A heated bar rises and clamps the mouth of a plastic bag, up to 300 mm wide, against this pad while the weld is made and cools. The pad sits in a downward-facing channel 304 mm long, 24 mm wide inside, with lips 6 mm deep, and must stay there without fasteners yet pull out for cleaning. Measured down from the channel's floor, the bar's 20 mm wide top waits at 15.1 mm and could rise to 7.1 mm; the pad has to stop it before that. At least 5 mm must stay open above the waiting bar so that air can leave the bag. The bar pushes with about 345 N, and its ribbon passes 180 °C under a thin tape. We need 2,000 a year.

Heat and the need for an even grip lead to silicone, and I choose a soft grade, 30 Shore A, so that the pad follows small errors in bar and channel. The load is only 345 / 304 = 1.1 N per millimetre of length, which a hard pad would not spread over a wrinkle.

The section is constant, so it is extruded and sawn to the channel's 304 mm. That covers a 300 mm bag with 2 mm to spare at each end.

It is 25.4 mm wide for a 24 mm channel. The 1.4 mm of squeeze holds it, and 1.5 mm bevels on the upper edges help it in. A height of 9.5 mm leaves 5.6 mm open above the waiting bar. It also stands 3.5 mm proud of the lips, and the bar would have to crush it by 2.4 mm to reach its own end stop.

The part in CadQuery (millimetres):

```python
"""Counter pad. Extruded silicone of 30 Shore A."""

import cadquery as cq

CHANNEL = (304, 28, 14)
CHANNEL_T = 2
PAD_H = 9.5
PAD_GRIP = 1.4


def pad_section():
    x = (CHANNEL[1] + PAD_GRIP) / 2 - CHANNEL_T
    side = [(x - 1.5, 0), (x, -1.5), (x, 0.5 - PAD_H), (x - 0.5, -PAD_H)]
    return [(-u, v) for u, v in side] + side[::-1]


pad = (
    cq.Workplane("YZ")
    .polyline(pad_section())
    .close()
    .extrude(CHANNEL[0] / 2, both=True)
)

result = pad
```
